- Top half of a dry hull for sensors and electronics, rated for 10 m of sea water.
- Datum: on the flat joint with the bottom half, under the middle of the hatch. That half has the same outline, depth and hatch, may share tooling, and carries the joint's O-ring. M6 screws close the joint.
- Hatch: a flat lid, 270 × 470 mm, lies 224 mm above the joint on 24 M6 screws and a 3.53 mm O-ring. Clear opening 200 × 400.
- Mounts: four M8 bolts, 388 mm to each side at 210 forward, and 304 at 210 aft.
- Six jack screws push up beside the opening, 108 mm to each side at 150 forward, 0 and 150 aft, 202 mm above the joint, up to 3.5 kN each.
- Ducts 141 mm across stand 454 mm to each side, 112 fore and aft, from 45 mm above the joint.
- Room: 820 × 780 over all.
- Two a year.

A double-curved shell with a thick hatch seat and a flange can be welded from many pieces or cast as one. I cast it in A356 in sand: one pattern serves both halves, so two hulls a year give four castings to share its cost.

The wall is 5 mm with 3° of draft. The main top edge is rounded to 125 mm, because pressure bends a flat roof but mostly squeezes a curved one. I estimate 46 MPa at 10 m, to be proved by test. The plan narrows aft, and the wall stays at least 16 mm clear of the ducts. The flange reaches 7 mm under the forward two, 35 mm below them, so the ducts must come off before the hull is lifted out.

Round the opening the metal is 23.5 mm thick. The M6 threads are therefore blind, with 7 mm left beneath them, and lie outside the O-ring, so no screw is a leak path. Spot faces give the jack screws a true seat.

The flange is 24 mm wide and 10 thick, with 34 countersunk holes. Only the joint, seat, O-ring groove, hatch opening, spot faces and holes are machined.

The model, in build123d:

```python
"""Upper shell."""

import functools
import math
from build123d import *

Z = Vector(0, 0, 1)
UP = (Align.CENTER, Align.CENTER, Align.MIN)
SIDES = (1, -1)


def sin(a):
    return math.sin(math.radians(a))


def cos(a):
    return math.cos(math.radians(a))


def tan(a):
    return math.tan(math.radians(a))


def radial(a):
    return Vector(cos(a), sin(a), 0)


PORT, FEED_PORT = 9.728, 13.157  # G1/8 and G1/4 pipe threads, ISO 228
PITCH = {3: 0.5, 4: 0.7, 5: 0.8, 6: 1.0, 8: 1.25, PORT: 0.907, 10: 1.5, 12: 1.75, FEED_PORT: 1.337}
CLEAR = {3: 3.4, 4: 4.5, 5: 5.5, 6: 6.6, 8: 9, 10: 11}
SINK = 13.6  # takes an ISO 10642 M6 head
POINT = 140  # carbide drills


def plain(at, along, d, depth, **more):
    return dict(at=Vector(at), along=along, d=d, depth=depth, **more)


def tapped(at, along, size, depth, drilled=None, pitch=None):
    pitch = pitch or PITCH[size]
    return plain(at, along, round(size - pitch + 0.01, 1), drilled or depth + 2 * pitch, tap=size, pitch=pitch, tap_depth=depth)


POST_Y = 210
HULL_W, HULL_HIGH, HULL_EDGE, HULL_FRONT, BOW_R = 750, 200, 125, 380, 200
HULL_AFT, STERN_R, STERN_FLAT, QUARTER = 305, 140, 110, (176, 122)  # it narrows aft
HULL_ROUNDS = [(HULL_W / 2 - BOW_R, BOW_R - HULL_FRONT, BOW_R), (*QUARTER, STERN_R), (STERN_FLAT / 2, HULL_AFT - STERN_R, STERN_R)]
SNOUT_W, SNOUT_FRONT, SNOUT_HIGH, SNOUT_R, SNOUT_EDGE = 290, 405, 190, 85, 65
PLINTH_W, PLINTH_LEN, PLINTH_HIGH, PLINTH_R, PLINTH_EDGE = 390, 590, 210, 115, 45
HULL_WALL, DRAFT, CAST_R, FLANGE, FLANGE_T, BOLT_LINE = 5, 3, 4, 24, 10, 15
HULL_SCREWS, CREASE, SPOT_FACE = 34, 20, (19.05, 1.5)
BOW_MOUNT, STERN_MOUNT = (round(x + math.sqrt((r + BOLT_LINE) ** 2 - (POST_Y - abs(y)) ** 2)) for x, y, r in HULL_ROUNDS[:2])
MOUNTS = [(s * x, y) for x, y in ((BOW_MOUNT, -POST_Y), (STERN_MOUNT, POST_Y)) for s in SIDES]
MOUNT_T = FLANGE_T - SPOT_FACE[1]
HATCH_W, HATCH_LEN, HATCH_R = 200, 400, 20  # the clear opening
SEAT_RIM, SEAT_TOP, SEAT_UNDER = 35, PLINTH_HIGH + 14, PLINTH_HIGH - 8
HATCH_GROOVE = (4.8, 2.75)
HATCH_SEAL = 11
HATCH_BOLT_LINE = 24
HATCH_BOLTS = [*((s * (HATCH_W / 2 + HATCH_BOLT_LINE), (k - 3.5) * 52) for s in SIDES for k in range(8)),
               *(((k - 1.5) * 56, s * (HATCH_LEN / 2 + HATCH_BOLT_LINE)) for s in SIDES for k in range(4))]
PILLARS = [(s * (HATCH_W / 2 + 8), y) for s in SIDES for y in (-150, 0, 150)]
SEAT_HOLES = [tapped((x, y, SEAT_TOP), -Z, 6, 15, 16.5) for x, y in HATCH_BOLTS]  # blind, outside the O-ring
CEILING = SEAT_UNDER - SPOT_FACE[1]  # as cast; it is spot-faced for the jack screws, which stand at PILLARS
PILLAR_FACES = [plain((x, y, CEILING), Z, *SPOT_FACE) for x, y in PILLARS]


def outline(points, plane=Plane.XY):
    """A polygon; a third number rounds its corner."""
    with BuildSketch(plane) as sketch:
        with BuildLine():
            Polyline(*[p[:2] for p in points], close=True)
        make_face()
        for x, y, r in (p for p in points if len(p) > 2):
            fillet(sketch.vertices().sort_by_distance((x, y, 0))[0], r)
    return sketch.sketch


def belt(circles, grow=0):
    """The taut outline round circles (x, y, r) that are listed anticlockwise."""
    rounds = [(Vector(x, y), r + grow) for x, y, r in circles]
    pairs = list(zip(rounds, rounds[1:] + rounds[:1]))
    ways = [math.degrees(math.atan2((b - a).Y, (b - a).X) - math.acos((r - q) / (b - a).length)) for (a, r), (b, q) in pairs]
    with BuildSketch() as sketch:
        with BuildLine():
            for ((a, r), (b, q)), before, way in zip(pairs, ways[-1:] + ways, ways):
                CenterArc(a, r, before, (way - before) % 360)
                Line(a + radial(way) * r, b + radial(way) * q)
        make_face()
    return sketch.sketch


def drill(holes):
    """Cuts a table of holes into the piece being built; threads stand at their major diameter."""
    for hole in holes:
        r = hole.get("ream", hole["d"]) / 2
        with Locations(Plane(hole["at"], z_dir=hole["along"])):
            Cylinder(r, hole["depth"], align=UP, mode=Mode.SUBTRACT)
            if "tap" in hole:
                Cylinder(hole["tap"] / 2, hole["tap_depth"], align=UP, mode=Mode.SUBTRACT)
            if "pointed" in hole:
                with Locations((0, 0, hole["depth"])):
                    Cone(r, 0, r / tan(POINT / 2), align=UP, mode=Mode.SUBTRACT)
            if "countersink" in hole:
                Cone(hole["countersink"] / 2, r, hole["countersink"] / 2 - r, align=UP, mode=Mode.SUBTRACT)


def body_plan(grow):
    return belt([*HULL_ROUNDS, *((-x, y, r) for x, y, r in HULL_ROUNDS[::-1])], grow)


def snout_plan(grow):
    w, front, r = SNOUT_W / 2 + grow, -SNOUT_FRONT - grow, SNOUT_R + grow
    return outline([(-w, front, r), (w, front, r), (w, grow, r), (-w, grow, r)])


def plinth_plan(grow):
    w, length, r = PLINTH_W / 2 + grow, PLINTH_LEN / 2 + grow, PLINTH_R + grow
    return outline([(-w, -length, r), (w, -length, r), (w, length, r), (-w, length, r)])


def hull_plan(grow, blend=0):
    """The hull's outline at the joint, grown all round; blend rounds the two creases beside the snout."""
    with BuildSketch() as plan:
        add([body_plan(grow), snout_plan(grow)])
        if blend:
            fillet(plan.vertices().filter_by(lambda v: abs(v.Y + HULL_FRONT + grow) < 0.01 and abs(v.X) < HULL_W / 2 - BOW_R - 1), blend)
    return plan.sketch


def hatch_plan(grow):
    with BuildSketch() as plan:
        RectangleRounded(HATCH_W + 2 * grow, HATCH_LEN + 2 * grow, HATCH_R + grow)
    return plan.sketch


@functools.cache
def hull_form(less):
    """Half the hull as one solid, smaller all round by less: the body, the snout and the hatch's plinth."""
    with BuildPart() as form:
        for plan, high, edge in ((body_plan, HULL_HIGH, HULL_EDGE), (snout_plan, SNOUT_HIGH, SNOUT_EDGE), (plinth_plan, PLINTH_HIGH, PLINTH_EDGE)):
            with BuildPart() as lobe:
                extrude(plan(-less), high - less, dir=Z, taper=DRAFT)
                fillet(lobe.edges().group_by(Axis.Z)[-1], edge - less)
    return form.part


def hull_screw_places():
    """Evenly round the flange, the same on both sides."""
    line = hull_plan(BOLT_LINE, CREASE).wire()
    bow = line.param_at_point((0, -SNOUT_FRONT - BOLT_LINE, 0))
    return [(round(p.X, 1), round(p.Y, 1)) for p in (line @ ((bow + k / HULL_SCREWS) % 1) for k in range(HULL_SCREWS))]


HULL_BOLTS = hull_screw_places()
MOUNT_HOLES = [plain((x, y, 0), Z, CLEAR[8], MOUNT_T) for x, y in MOUNTS]
MOUNT_FACES = [plain((x, y, FLANGE_T), -Z, *SPOT_FACE) for x, y in MOUNTS]
UPPER_SHELL_HOLES = MOUNT_HOLES + SEAT_HOLES + [plain((x, y, FLANGE_T), -Z, CLEAR[6], FLANGE_T, countersink=SINK) for x, y in HULL_BOLTS]


@functools.cache
def shell_outside():
    with BuildPart() as outside:
        add(hull_form(0))
        extrude(hull_plan(FLANGE, CREASE), FLANGE_T, dir=Z, taper=DRAFT)
        with BuildSketch(Plane.XY.offset(PLINTH_HIGH)):
            add(hatch_plan(SEAT_RIM + (SEAT_TOP - PLINTH_HIGH) * tan(DRAFT)))
        extrude(amount=SEAT_TOP - PLINTH_HIGH, taper=DRAFT)
        for z in (FLANGE_T, PLINTH_HIGH):
            fillet(outside.faces().filter_by(Axis.Z).filter_by_position(Axis.Z, z - 0.1, z + 0.1)[0].inner_wires()[0].edges(), CAST_R)
    return outside.part


@functools.cache
def shell_inside():
    """The room in a shell; its ceiling is the seat's underside, so the wall thickens toward the seat."""
    with BuildPart() as inside:
        add(hull_form(HULL_WALL))
        split(bisect_by=Plane.XY.offset(CEILING), keep=Keep.BOTTOM)
    return inside.part


holes = UPPER_SHELL_HOLES
liner = 0

with BuildPart() as half:
    add(shell_outside())
    add(shell_inside(), mode=Mode.SUBTRACT)
    extrude(hatch_plan(0), SEAT_TOP, dir=Z, mode=Mode.SUBTRACT)
    with BuildSketch(Plane.XY.offset(SEAT_TOP)):
        add(hatch_plan(HATCH_SEAL + HATCH_GROOVE[0] / 2))
        add(hatch_plan(HATCH_SEAL - HATCH_GROOVE[0] / 2), mode=Mode.SUBTRACT)
    extrude(amount=liner - HATCH_GROOVE[1], mode=Mode.SUBTRACT)
    drill(MOUNT_FACES + PILLAR_FACES + holes)

result = half.part
```
